A glazier steers a hanging pane by a T-handle. This part holds the handle's post off the lifter's head. Levels count from the glass, y from the hub axis, up positive.

- Head plate: face at level 128, radius 148 mm.
- Hub: 76 mm across, standing on that plate up to level 232.
- Post: 40 mm square, back face at level 185, from y = -117 down to -260.
- Handle bar: at y = -238, level 205.
- Load: 500 N at the bar's middle, in any direction.
- Covers turn outside a radius of 153 mm, with screw heads up to level 131.3. They must not touch.
- Used in rain; 200 a year.

A single upright plate on the centre line can reach hub, head plate and post together, so I cut it by laser from 10 mm S355 and weld it on three edges.

It stands on the head plate from y = -38 to -144, just inside the rim, and runs up the hub to level 210. The post's back lies against it for 78 mm, to y = -195. The rib goes 10 mm past the post's upper end, which gives that end weld a landing.

The lower edge slopes from the plate's rim up to level 175. At the covers' 153 mm radius it is already at level 136, above the screw heads.

A sideways pull is the hard case. At the rim the section is 57 x 10 mm: 500 N x 94 mm / 950 mm³ = 49 MPa. The bar stands 48.5 mm in front of that section's middle, so the pull twists it too: 500 N x 48.5 mm / 1690 mm³ = 14 MPa of shear. Together they make 55 MPa, still far below the steel's yield of 355 MPa. Across its depth the same pull gives only 9 MPa.

The part in build123d (millimetres):

```python
"""Handle rib."""

from build123d import *

TUBE = 50
TUBE_LOW = 55
TUBE_TOP = TUBE_LOW + TUBE
PLATE = 10  # discs, cheeks and ribs
INDEX_TOP = TUBE_TOP + PLATE
BUSH_FLANGE_T = 3
HUB_D = 76
HUB_LOW = INDEX_TOP + BUSH_FLANGE_T
DISC_TOP = HUB_LOW + PLATE
RIB_FOOT = 144
RIB_FRONT = 200
POST_BACK = 185
POST_SPAN = (-260, -117)
HANDLE_RIB_END = -195

with BuildPart() as rib:
    with BuildSketch():
        Polygon((DISC_TOP, -HUB_D / 2), (DISC_TOP, -RIB_FOOT), (POST_BACK - PLATE, HANDLE_RIB_END), (POST_BACK, HANDLE_RIB_END),
                (POST_BACK, POST_SPAN[1] + PLATE), (RIB_FRONT + PLATE, -HUB_D / 2), align=None)
    extrude(amount=PLATE)

result = rib.part
```
